We need an anchor point for bolts in the foam float of an underwater inspection vehicle. The foam is rigid and closed-cell, and will not hold a thread.

- The float has blind holes, 20 mm across and 25 mm deep, open at its flat underside.
- An M6 bolt of stainless steel, set with medium threadlocker, comes up through the deck below, on the hole's axis, and reaches 18 mm into the hole.
- Nothing may stand proud of the underside, because the float lies flat on the deck.
- When the vehicle is lifted, allow 130 N of pull on one point.
- It lives in fresh and sea water to 100 m.

There are four in a vehicle, so 400 a year.

The foam is weak, so the pull has to spread over the whole wall of the hole. A plug 19.9 mm across and 24.5 mm long leaves 0.05 mm all round for epoxy. Over π × 20 × 24.5 = 1,540 mm², 130 N is only 0.08 MPa.

Two grooves, 3 mm wide and 1 mm deep, let the epoxy key in, so the plug does not rely on adhesion alone. About 6 mm of metal remains between groove and thread.

The M6 thread runs right through and takes the bolt's full 18 mm. A lead-in at the lower end helps the fitter start the bolt from below. The outer edges are chamfered so that they enter the foam without tearing it.

The plug is 0.5 mm shorter than the hole is deep. At the full 25 mm there would be no room for epoxy at the blind end, and what is caught there would hold the plug proud of the underside. For gluing, a greased M6 screw draws the plug against a flat strip, which is weighted down across the hole's mouth until the epoxy has set. This sets the plug flush, and a screw that reaches 19 to 24 mm into the thread keeps the epoxy out of the bolt's way without touching the hole's end. Afterwards the grease is cleaned out of the thread with isopropyl alcohol, because the bolt's threadlocker does not hold on grease.

It is turned from 6061-T6 bar, tapped, parted off and anodised against sea water. In the thread, where the stainless bolt can rub the anodising through, the threadlocker keeps the water out.

CAD program (build123d, mm):

```python
"""Float insert."""

from build123d import *

INSERT_D = 20
INSERT_L = 25
GLUE_GAP = 0.1
END_GAP = 0.5  # room for epoxy at the hole's blind end
LEAD_IN = 0.4


def outline(*corners):
    """A flat outline through (x, y); a third number rounds that corner, or chamfers it if negative."""
    with BuildSketch() as sketch:
        Polygon(*[c[:2] for c in corners], align=None)
        for x, y, size in (c for c in corners if len(c) > 2):
            corner = sketch.vertices().sort_by_distance((x, y, 0))[0]
            fillet(corner, size) if size > 0 else chamfer(corner, -size)
    return sketch.sketch


def section(*corners):
    """The half section of a round piece, through (diameter, z)."""
    return Plane.XZ * outline(*[(c[0] / 2, *c[1:]) for c in corners])


def float_insert_section():
    d, long = INSERT_D - GLUE_GAP, INSERT_L - END_GAP
    grooves = [corner for z in (6, 14) for corner in ((d, z), (d - 2, z), (d - 2, z + 3), (d, z + 3))]  # the epoxy keys into them
    return section((6, 0, -LEAD_IN), (d, 0, -0.5), *grooves, (d, long, -1), (6, long))


half_section = float_insert_section()

with BuildPart() as piece:
    revolve(half_section, Axis.Z)

result = piece.part
```
